On top of a servo motor, two cable receptacles must face forward along the motor, with power wires kept apart from encoder wires and hosed water kept out; 1,500 boxes a year are needed for this. From the middle of the underside, the box stands on a flat pad 96 mm wide with M4 threads 45 mm apart along the motor and 86 mm across, over two wire openings, 24 by 31 mm, centred 22.5 mm to each side. Each receptacle has a 31 mm square flange with four M3 screws 24.6 mm apart and a 22 mm tail, sits 20 mm to one side and 26 mm up on a face 17 mm forward, and reaches 12 mm behind that face; its wires, fitted beforehand, end in plugs 10 mm across that must be guided down through the pad, and nothing may stand higher than 59 mm.

A walled box with a foot is a natural casting: A356 in a gravity die, with the joint faces milled.

Two compartments, 16 by 35 mm at the top, stand over the two openings. Apart from the gaskets' recesses, the metal between them is at least 14 mm thick; it separates power from signal and takes the lid's single M3 screw.

The front and back walls are at least 9 mm thick at the screws, so the M3 holes, just under 8 mm deep with the drill's point, stay blind and cannot leak. The back wall has two 22.5 mm openings opposite the receptacles, through which a tool guides the plugs down; a plate will close them.

Every opening has a recess 1.3 mm deep for a soft gasket, so the screws clamp metal on metal. The foot is 54 by 96 mm and 6 mm thick, wide enough for the M4 screws outside the walls. The body is 45 mm high, with a 2 mm rebate that locates the lid.

The part in build123d (millimetres):

```python
"""Junction box."""

import functools
import math
from build123d import *

DRAFT = 2
TAP_DRILL = {3: 2.5, 4: 3.3, 5: 4.2, 6: 5}
CLEAR = {3: 3.4, 4: 4.5}
BOX_L, BOX_W, BOX_H, BOX_R, BOX_DRAFT = 34, 95, 45, 3.5, 1
WALL_STOCK = 1.5  # cast on the front and back walls, and milled off
FOOT_L, FOOT_W, FOOT_T, FOOT_R = 54, 96, 6, 3
FOOT_SCREWS = (45, 86)
BOX_WALL, WALL_TAP = 9, (3, 6, 7.5)  # thick enough to keep the tapped holes blind
LID_L = 31
LID_W = 90.5
LID_R = 3
LID_SCREW_X = 10
REBATE, REBATE_PLAY, LID_TAP = 2, 0.25, (3, 8, 10)
ROOM, ROOM_Y, ROOM_R = (BOX_L - 2 * BOX_WALL, 35), 24.5, 3  # each of the two compartments
SIDE_SCREWS = (68, 23)
GASKET_GAP = 1.3
BOX_GASKET, WALL_GASKET_D = (LID_L, LID_W - 2 * ROOM_Y), 28.5
SOCKET_Y, SOCKET_Z = 20, 26
SOCKET_SCREWS = 24.6
TAIL_HOLE = 22.5


def tan(degrees):
    return math.tan(math.radians(degrees))


def grid(dx, dy):
    return [(sx * dx / 2, sy * dy / 2) for sx, sy in ((1, 1), (-1, 1), (-1, -1), (1, -1))]


UPRIGHT = (Align.CENTER, Align.CENTER, Align.MIN)
SOCKET_HOLES = [(side * SOCKET_Y + y, z) for side in (1, -1) for y, z in grid(SOCKET_SCREWS, SOCKET_SCREWS)]
SIDE_HOLES = grid(*SIDE_SCREWS)


def section(points, rounds=(), radius=0):
    """A half section of (radius, z) points, to be revolved about Z; the corners listed are rounded."""
    with BuildSketch(Plane.XZ) as sketch:
        with BuildLine():
            Polyline(*points, close=True)
        make_face()
        if rounds:
            fillet([sketch.vertices().sort_by_distance((*points[k], 0))[0] for k in rounds], radius)
    return sketch.sketch


@functools.cache
def blind_hole(d, depth, thread=0, thread_depth=0, tip=140):
    """A drilled hole from z = 0 downward, ending in the drill's point, with its thread if it has one."""
    mouth = [(thread / 2, -thread_depth), (thread / 2, 0)] if thread else []
    with BuildPart() as hole:
        revolve(section([(0, 0), (0, -depth - d / 2 / tan(tip / 2)), (d / 2, -depth), (d / 2, -thread_depth), *mouth]), Axis.Z)
    return hole.part


def tapped(thread, thread_depth, depth):
    return blind_hole(TAP_DRILL[thread], depth, thread, thread_depth)


def box_body(stock=0):
    """The box on its foot as cast, with stock under it and on its rim."""
    with BuildPart() as body:
        with BuildSketch(Plane.XY.offset(FOOT_T)):
            RectangleRounded(FOOT_L, FOOT_W, FOOT_R)
        extrude(amount=-FOOT_T - stock, taper=DRAFT)
        with BuildSketch(Plane.XY.offset(FOOT_T)):
            RectangleRounded(BOX_L + 2 * WALL_STOCK, BOX_W, BOX_R)
        extrude(amount=BOX_H + stock - FOOT_T, taper=BOX_DRAFT)
    return body.part


def box_rooms(stock=0):
    """Two compartments, which keep the phases away from the encoder's wires."""
    grow = stock * tan(BOX_DRAFT)
    with BuildPart() as rooms:
        with BuildSketch(Plane.XY.offset(BOX_H + stock)):
            with GridLocations(0, 2 * ROOM_Y, 1, 2):
                RectangleRounded(ROOM[0] + 2 * grow, ROOM[1] + 2 * grow, ROOM_R + grow)
        extrude(amount=-BOX_H - 2 * stock, taper=BOX_DRAFT)
    return rooms.part


front, back = (Plane((side * BOX_L / 2, 0, SOCKET_Z), x_dir=(0, side, 0), z_dir=(side, 0, 0)) for side in (-1, 1))
with BuildPart() as box:
    add(box_body())
    add(box_rooms(), mode=Mode.SUBTRACT)
    for face, screws in ((front, SOCKET_HOLES), (back, SIDE_HOLES)):
        with BuildSketch(face):
            with Locations((0, FOOT_T - SOCKET_Z)):
                Rectangle(FOOT_W, BOX_H, align=(Align.CENTER, Align.MIN))
        extrude(amount=BOX_WALL, mode=Mode.SUBTRACT)
        with Locations(face):
            with GridLocations(2 * SOCKET_Y, 0, 2, 1):
                CounterBoreHole(TAIL_HOLE / 2, WALL_GASKET_D / 2 + REBATE_PLAY, GASKET_GAP, BOX_WALL + 2)
            with Locations(screws):
                add(tapped(*WALL_TAP), mode=Mode.SUBTRACT)
    with BuildSketch(Plane.XY.offset(BOX_H)):
        RectangleRounded(LID_L + 2 * REBATE_PLAY, LID_W + 2 * REBATE_PLAY, LID_R + REBATE_PLAY)
    extrude(amount=-REBATE, mode=Mode.SUBTRACT)
    # A gasket's recess round each compartment, in the foot and under the lid, which is clamped on the land between them
    with BuildSketch(Plane.XY, Plane.XY.offset(BOX_H - REBATE - GASKET_GAP)):
        with GridLocations(0, 2 * ROOM_Y, 1, 2):
            RectangleRounded(BOX_GASKET[0] + 2 * REBATE_PLAY, BOX_GASKET[1] + 2 * REBATE_PLAY, LID_R + REBATE_PLAY)
    extrude(amount=GASKET_GAP, mode=Mode.SUBTRACT)
    with Locations((LID_SCREW_X, 0, BOX_H - REBATE)):
        add(tapped(*LID_TAP), mode=Mode.SUBTRACT)
    with Locations(grid(*FOOT_SCREWS)):
        Cylinder(CLEAR[4] / 2, FOOT_T, align=UPRIGHT, mode=Mode.SUBTRACT)

result = box.part
```
